- Fills a drone's starboard outer wing, supports its 0.8 mm plastic skins and holds its twist.
- Datum: leading edge at the root, on the flat underside. Section 330 × 55 mm at the root, and 240 × 39 at 1,020 out with its leading edge 150 aft.
- Root rib fills the first 12 mm; the tip's spigot starts at 1,008.
- Round spar, 22 mm: from 85 aft, 27 up at the root to 210 aft, 19 up at the tip.
- Square joiner, 25 mm: 140 aft, to 200 out. Dowel, 8 mm: 215 aft, to 106 out. The wing droops 1.35° from both, so they climb in it: the joiner's axis from 24 up at the root to 28.7, the dowel's from 16 to 18.5.
- Two 12 mm ribs, centred 100 and 194 out: the first from 73 to 227 aft, the second from 85 to 162 aft.
- Aileron beam, 469 mm long, centred 735 out, its front face 66.8 ahead of the trailing edge; servo below, near 721 out, 223 aft. The servo's lead enters at the root, 169 aft, 20 up.
- Lift less the wing's own weight: 180 N, at 3.8 g. In sun the upper skin is strained 0.54 %; bare, it buckles at 0.31 % over 28 mm.
- 40 a year.

The air load is light, under 1 kPa over the panel, so most of the foam can go. What must stay is support for the upper skin, which would buckle over any open slot of useful width.

I rout rigid foam and pocket it from below only. Webs 4 mm wide run along the span and fan in with the taper. Above each pocket a roof at least 2 mm thick follows the wing's top, and the skin is glued all over it. Roof and walls meet in a 6.2 mm radius, which a 12 mm ball-nosed cutter can leave.

Spar, joiner, dowel and servo lead lie in grooves open downward, so the core drops over a finished skeleton. Only the slots for the two ribs go right through. The trailing edge stops 12 mm short, where the foam would be too thin to handle, and the rear is notched for the aileron's beam.

The model, in CadQuery:

```python
"""Right outer core."""

import math
import cadquery as cq

BOND, SLIP = 0.1, 0.3  # glue line, and play over the joiner
ROOT_CHORD = 330
ROOT_THICK = 55
PANEL_LENGTH, TIP_CHORD, TIP_THICK, SWEEP, DROOP = 1020, 240, 39, 150, 1.35
WEDGE, WEDGE_HIGH, EDGE_THICK = 68, 23, 1.8
SKIN = 0.8
SPIGOT = 12
SPAR_Z = 24
REAR_SPAR_Z = 16
JOINER_SIDE = 25
JOINER_REACH = 200
DOWEL_D = 8
DOWEL_OUT = 106
PANEL_SPAR_D, PANEL_SPAR_ROOT, PANEL_SPAR_TIP = 22, (1.5, 85, 27), (1017, 210, 19)
ROOT_PLY = 12
PANEL_RIB_X, YOKE_AHEAD, YOKE_ENDS = (ROOT_PLY / 2, DOWEL_OUT - ROOT_PLY / 2, JOINER_REACH - ROOT_PLY / 2), 24, (227, 162)
CORE_WEB = 4
CORE_ROOF = 2
CORE_CORNER = 6.2
CORE_SHORT = 12
CENTRE_WEBS = (8, 37, 66, 95, 123.9, 156.1, 182, 204, 233, 262, 291, 309)
PANEL_TIES, SERVO_ROOM, SPAR_SLOT, ROOT_POCKET_END = (345, 488, 645, 825), (660, 765), 16, 68
LEAD_ROOF = 27
SERVO_ROOF = 19
FLAP_CHORD = 55
HINGE_GAP = 1.8
HINGE_SPAR = 10
AILERON_X = 735
AILERON_SPAR_LENGTH = 469


def cos(degrees):
    return math.cos(math.radians(degrees))


def tan(degrees):
    return math.tan(math.radians(degrees))


HINGE_SWEEP = math.degrees(math.atan2(SWEEP + TIP_CHORD - ROOT_CHORD, PANEL_LENGTH))
AILERON_Y = ROOT_CHORD + AILERON_X * tan(HINGE_SWEEP) - FLAP_CHORD / cos(HINGE_SWEEP)
ON_AILERON = cq.Plane((AILERON_X, AILERON_Y, 0), (1, tan(HINGE_SWEEP), 0), (0, 0, 1))


def wing_lines(chord, thick):
    """Control points of the upper and the lower surface from the nose aft: cubic curves, then one straight."""
    long, high, edge = WEDGE, WEDGE_HIGH, EDGE_THICK
    nose, crest, start = 0.29 * thick, 0.3 * chord, chord - long
    run = start - crest
    upper = [(0, nose), (0, nose + 0.45 * (thick - nose)), (0.4 * crest, thick), (crest, thick), (crest + 0.35 * run, thick),
             (start - 0.3 * run, high + 0.3 * run * (high - edge) / long), (start, high), (chord, edge)]
    return upper, [(0, nose), (0, 0.35 * nose), (0.06 * chord, 0), (0.2 * chord, 0), (chord, 0)]


def inward(line, depth):
    """The control points moved square to the surface, toward the inside of the section."""
    way = math.copysign(1, line[1][1] - line[0][1])
    normals = [cq.Vector(b[1] - a[1], a[0] - b[0], 0).normalized() * way for a, b in zip(line, line[1:])]
    moves = [(p + q) * (1 / (1 + p.dot(q))) for p, q in zip([normals[0], *normals], [*normals, normals[-1]])]
    return [(y + depth * m.x, z + depth * m.y) for (y, z), m in zip(line, moves)]


def surface(line, inset, end):
    """The control points of one inset surface; end shortens or lengthens its straight."""
    line = inward(line, inset)
    (y0, z0), (y1, z1) = line[-2:]
    return [*line[:-1], (end, z0 + (z1 - z0) * (end - y0) / (y1 - y0))]


def foil(x, inset, short):
    """The outline of the outer panel's section at x along the span."""
    nose, chord, thick = panel_at(x)
    upper, lower = (surface(line, inset, chord - short) for line in wing_lines(chord, thick))
    return (
        cq.Workplane("YZ", origin=(x, nose, 0))
        .moveTo(*upper[0])
        .bezier(upper[1:4], includeCurrent=True)
        .bezier(upper[4:7], includeCurrent=True)
        .lineTo(*upper[7])
        .lineTo(*lower[4])
        .lineTo(*lower[3])
        .bezier(lower[2::-1], includeCurrent=True)
        .close()
        .val()
    )


def height(line, y, depth=0):
    """Of an upper surface at y behind its nose, or of a line so deep under it."""
    p = [cq.Vector(*point, 0) for point in line]
    edges = [cq.Edge.makeBezier(p[0:4]), cq.Edge.makeBezier(p[3:7]), cq.Edge.makeLine(p[6], p[7])]
    points = [edge.positionAt(k / 24) + edge.tangentAt(k / 24).cross(cq.Vector(0, 0, depth)) for edge in edges for k in range(25)]
    a, b = next((a, b) for a, b in zip(points, points[1:]) if a.x <= y < b.x)
    return a.y + (b.y - a.y) * (y - a.x) / (b.x - a.x)


def panel_at(x):
    """Leading edge, chord and thickness of the outer panel."""
    f = x / PANEL_LENGTH
    return SWEEP * f, ROOT_CHORD + (TIP_CHORD - ROOT_CHORD) * f, ROOT_THICK + (TIP_THICK - ROOT_THICK) * f


def panel_spar_at(x):
    root, tip = cq.Vector(PANEL_SPAR_ROOT), cq.Vector(PANEL_SPAR_TIP)
    return root + (tip - root) * ((x - root.x) / (tip.x - root.x))


RIB_INSET = SKIN + BOND


def between(front, rear, x0, x1):
    """Corners of the room between two webs."""
    def face(web, way, x):
        return x, web[0] + (web[1] - web[0]) * x / PANEL_LENGTH + way * CORE_WEB / 2

    return [face(front, 1, x0), face(front, 1, x1), face(rear, -1, x1), face(rear, -1, x0)]


def pockets_of(webs, ties):
    """One pocket between each two webs and each two cross ties."""
    return [between(*pair, a + CORE_WEB / 2, b - CORE_WEB / 2) for a, b in zip(ties, ties[1:]) for pair in zip(webs, webs[1:])]


def core_pocket(corners, roof):
    """A pocket with a level roof, open below."""
    radius = min(CORE_CORNER, *(math.dist(a, b) / 2 - BOND / 2 for a, b in zip(corners, [*corners[1:], corners[0]])))
    return (
        cq.Workplane("XY", origin=(0, 0, roof - ROOT_THICK))
        .polyline(corners)
        .close()
        .extrude(ROOT_THICK)
        .edges("|Z")
        .fillet(radius)
    )


def vault_centres(corners, section_at):
    """Centres of the four round corners of a pocket's ceiling, on one plane that follows the wing's top; section_at(x) gives leading edge, chord and thickness."""
    plan = [cq.Vector(*corner, 0) for corner in corners]
    normals = [cq.Vector(0, 0, 1).cross(b - a).normalized() for a, b in zip(plan, [*plan[1:], plan[0]])]
    centres = []
    for corner, p, q in zip(plan, [normals[-1], *normals], normals):
        x, y, _ = (corner + (p + q) * (CORE_CORNER / (1 + p.dot(q)))).toTuple()
        nose, chord, thick = section_at(x)
        centres.append(cq.Vector(x, y, height(wing_lines(chord, thick)[0], y - nose, RIB_INSET + CORE_ROOF + CORE_CORNER)))
    up = (centres[2] - centres[0]).cross(centres[3] - centres[1])
    lowest = min(centres, key=up.dot)
    return [centre - cq.Vector(0, 0, up.dot(centre - lowest) / up.z) for centre in centres]


def vault(corners, centres):
    """A pocket whose sloping ceiling is rounded into its walls."""
    a, b, c, _ = centres
    above = (
        cq.Workplane(cq.Plane(a, b - a, (b - a).cross(c - a)))
        .workplane(offset=CORE_CORNER)
        .rect(2 * PANEL_LENGTH, 2 * PANEL_LENGTH)
        .extrude(PANEL_LENGTH)
    )
    return (
        cq.Workplane("XY", origin=(0, 0, -CORE_CORNER))
        .polyline(corners)
        .close()
        .extrude(2 * ROOT_THICK)
        .cut(above)
        .edges("not <Z")
        .fillet(CORE_CORNER)
    )


def hollowed(core, vaults, channels, grooves):
    """A vault is its corners and its ceiling's centres, a channel its corners and the height of its level roof, a groove the ends of its axis and its diameter."""
    for corners, roof in channels:
        core = core.cut(core_pocket(corners, roof))
    for start, end, d in grooves:
        along = end - start
        groove = (
            cq.Workplane(cq.Plane(start, cq.Vector(0, 0, 1).cross(along), along))
            .center(0, -ROOT_THICK / 2)
            .slot2D(ROOT_THICK + d, d, 90)
            .extrude(along.Length)
        )
        core = core.cut(groove)
    return core.cut(cq.Compound.makeCompound([vault(*shape).val() for shape in vaults]))


PANEL_CORE_X = (ROOT_PLY + BOND, PANEL_LENGTH - SPIGOT - BOND)
STRAIGHT_WEBS, PAST = [(y, y) for y in CENTRE_WEBS], 2 * CORE_CORNER  # a channel runs out past the core's end


def yoke_ends(number):
    return panel_spar_at(PANEL_RIB_X[number - 1]).y - YOKE_AHEAD, YOKE_ENDS[number - 2]


def outer_core_cuts():
    """The webs fan with the taper; behind the spar, as far as the joiner reaches, they run straight."""
    def beside_spar(offset):
        return tuple(panel_spar_at(x).y + offset for x in (0, PANEL_LENGTH))

    def fan(first, last, count):
        return [tuple(a + (b - a) * k / count for a, b in zip(first, last)) for k in range(count + 1)]

    def ahead_of_edge(far):
        return ROOT_CHORD - far, SWEEP + TIP_CHORD - far

    flank, half, (start, end), (_, dowel, joiner) = PANEL_SPAR_D / 2 + BOND + CORE_WEB / 2, ROOT_PLY / 2 + BOND, PANEL_CORE_X, PANEL_RIB_X
    front, rear = fan((CENTRE_WEBS[0], SWEEP + CENTRE_WEBS[0]), beside_spar(-flank), 2), fan(beside_spar(flank), ahead_of_edge(FLAP_CHORD - SPAR_FRONT + CORE_WEB / 2), 5)
    over_spar, wedge = [beside_spar(way * (SPAR_SLOT + CORE_WEB) / 2) for way in (-1, 1)], [rear[-1], *(ahead_of_edge(ROOT_CHORD - y) for y in CENTRE_WEBS[-2:])]
    edge = CORE_WEB / 2
    ties = [joiner + half + edge, *PANEL_TIES, end - edge]
    pockets = [*(corners for webs in (front, over_spar, rear) for corners in pockets_of(webs, ties)), *pockets_of(wedge, ties[:3])]
    for bay in ((start + edge, dowel - half - edge), (dowel + half + edge, joiner - half - edge)):
        pockets += [corners for webs in (front, over_spar, STRAIGHT_WEBS[4:]) for corners in pockets_of(webs, bay)]
    pockets.append(between(rear[0], STRAIGHT_WEBS[4], start + CORE_WEB, ROOT_POCKET_END))  # between spar and joiner
    webs, rise = STRAIGHT_WEBS, JOINER_REACH * tan(DROOP)
    channels = [(between(webs[4], webs[5], start - PAST, JOINER_REACH), SPAR_Z + JOINER_SIDE / 2 + rise + SLIP), (between(webs[5], webs[6], start - PAST, JOINER_REACH + 20), LEAD_ROOF),
                (between(webs[7], webs[8], start - PAST, DOWEL_OUT), REAR_SPAR_Z + DOWEL_D), (between(rear[1], rear[2], PANEL_TIES[0] - 20, SERVO_ROOM[0] + 20), SERVO_ROOF),
                (between(rear[0], rear[3], *SERVO_ROOM), SERVO_ROOF)]
    for number, x in ((2, dowel), (3, joiner)):
        y0, y1 = yoke_ends(number)
        channels.append(([(x - half, y0 - half), (x + half, y0 - half), (x + half, y1 + half), (x - half, y1 + half)], ROOT_THICK))
    return [(corners, vault_centres(corners, panel_at)) for corners in pockets], channels, [(panel_spar_at(start - PAST), panel_spar_at(end + PAST), PANEL_SPAR_D + 2 * BOND)]


def aileron_notch():
    return (
        cq.Workplane(ON_AILERON)
        .center(0, SPAR_FRONT - BOND + FLAP_CHORD)
        .rect(AILERON_SPAR_LENGTH + 2 * CORE_CORNER, 2 * FLAP_CHORD)
        .extrude(ROOT_THICK)
        .edges("|Z")
        .fillet(CORE_CORNER)
    )


def make_left_outer_core():
    blank = cq.Solid.makeLoft([foil(x, RIB_INSET, CORE_SHORT) for x in PANEL_CORE_X], True)
    return hollowed(cq.Workplane(obj=blank).cut(aileron_notch()), *outer_core_cuts())


SPAR_FRONT = -HINGE_GAP - HINGE_SPAR
part = make_left_outer_core()

result = part.mirror("YZ")
```
